Design the shaft of a stepper motor, 100,000 a year. Positions are depths behind the mounting face. Ball bearings with 5 mm bores and 5 mm width start at 2.5 and 52.5 mm. A pack of magnetised iron cores with a 7.04 mm bore lies from 9 to 51 mm and passes on 0.71 N m. Spacers fill the 1.5 mm between cores and bearings and must bear on the cores.

Ahead of the face the shaft stands out 22 to 27 mm and takes a pulley: 5 mm diameter (+0/-0.012), with a flat 4.5 mm across, 15 mm long from the tip. The belt pulls 28 N across it, 20 mm ahead of the face. The cores run 0.075 mm from the stator and are drawn sideways by about 3,100 N for each millimetre off centre. Magnetic flux should not leak along the shaft.

Stiffness between the bearings comes first. With 50 mm from centre to centre, 48EI/L³ gives 2,300 N/mm at 5 mm diameter, less than the magnetic pull, and 8,700 N/mm at 7 mm. So I start from 7 mm bar and turn down only the ends. Stainless 303 cuts freely and is non-magnetic, which keeps the flux in the cores.

The bar's own surface is the core seat, with a straight knurl raised to 7.1 mm. Only its crests bite into the 7.04 mm bore. The seat runs from 9.5 to 50.5 mm, half a millimetre short at each end, so the spacers meet the cores and not the shoulder.

The journals are ground to 5.002 mm for a light press. The output end is 5 mm at most, so the front bearing passes over it more easily than it goes onto its journal. At that bearing the belt's 28 × 25 = 700 N mm gives 57 MPa, which is modest. The tip stands 24.5 mm out.

CAD program (build123d, mm):

```python
"""Shaft. z is the depth behind the flange; the flat faces +Y."""

from build123d import *

length = 60
lead_in = 0.3
shaft_d = 5  # +0/-0.012
shaft_out = 24.5  # the long end of NEMA 17's 24 +-0.5
flat_across = 4.5
flat_length = 15
nose_r = 0.2  # in turned corners
sheet = 0.5  # strip ordered to +-0.005, so the cores' 76 sheets make 38 +-0.38
core_sheets = 19
core = core_sheets * sheet
core_seat_d = 7  # the bar's size; it bears the magnets' side pull
seat_back = 0.5  # from each end of the cores to the seat's shoulder, so that the spacers bear on the cores
knurl_d = core_seat_d + 0.1  # over the crests of a straight knurl of 0.8 pitch
journal_d = shaft_d + 0.002  # +-0.002, a light press in a 625 bearing
centre_hole_d = 2
shaft_tail = 0.5  # past the rear bearing
magnet_t = 2
spacer_t = 1.5
rotor_length = 4 * core + 2 * magnet_t
bearing_w = 5
rotor_at = (length - rotor_length) / 2
rotor_end_at = rotor_at + rotor_length
core_seat_at, core_seat_end_at = rotor_at + seat_back, rotor_end_at - seat_back
front_bearing_at = rotor_at - spacer_t - bearing_w
rear_bearing_at = rotor_end_at + spacer_t
front_journal_at = front_bearing_at - lead_in
shaft_end_at = rear_bearing_at + bearing_w + shaft_tail


def ring_section(points, fillets=()):
    """A section (radius, z) to revolve about Z; fillets are (index of the point, radius)."""
    with BuildSketch() as section:
        with BuildLine():
            Polyline(*points, close=True)
        make_face()
        for k, r in fillets:
            fillet(section.vertices().sort_by_distance(points[k])[0], r)
    return Plane.XZ * section.sketch


r, journal, knurl = shaft_d / 2, journal_d / 2, knurl_d / 2
output = [(0, -shaft_out), (r - lead_in, -shaft_out), (r, lead_in - shaft_out), (r, front_journal_at - lead_in)]
roots = [(journal, core_seat_at), (journal, core_seat_end_at)]
seat = [(knurl - lead_in, core_seat_at), (knurl, core_seat_at + lead_in), (knurl, core_seat_end_at - lead_in), (knurl - lead_in, core_seat_end_at)]
tail = [(journal, shaft_end_at - lead_in), (journal - lead_in, shaft_end_at), (centre_hole_d / 2, shaft_end_at), (0, shaft_end_at - centre_hole_d / 2)]
section = [*output, (journal, front_journal_at), roots[0], *seat, roots[1], *tail]
with BuildPart() as part:
    revolve(ring_section(section, [(section.index(root), nose_r) for root in roots]), Axis.Z)
    with Locations((0, flat_across - r, -shaft_out)):
        Box(shaft_d, shaft_d, flat_length, align=(Align.CENTER, Align.MIN, Align.MIN), mode=Mode.SUBTRACT)

result = part.part
```
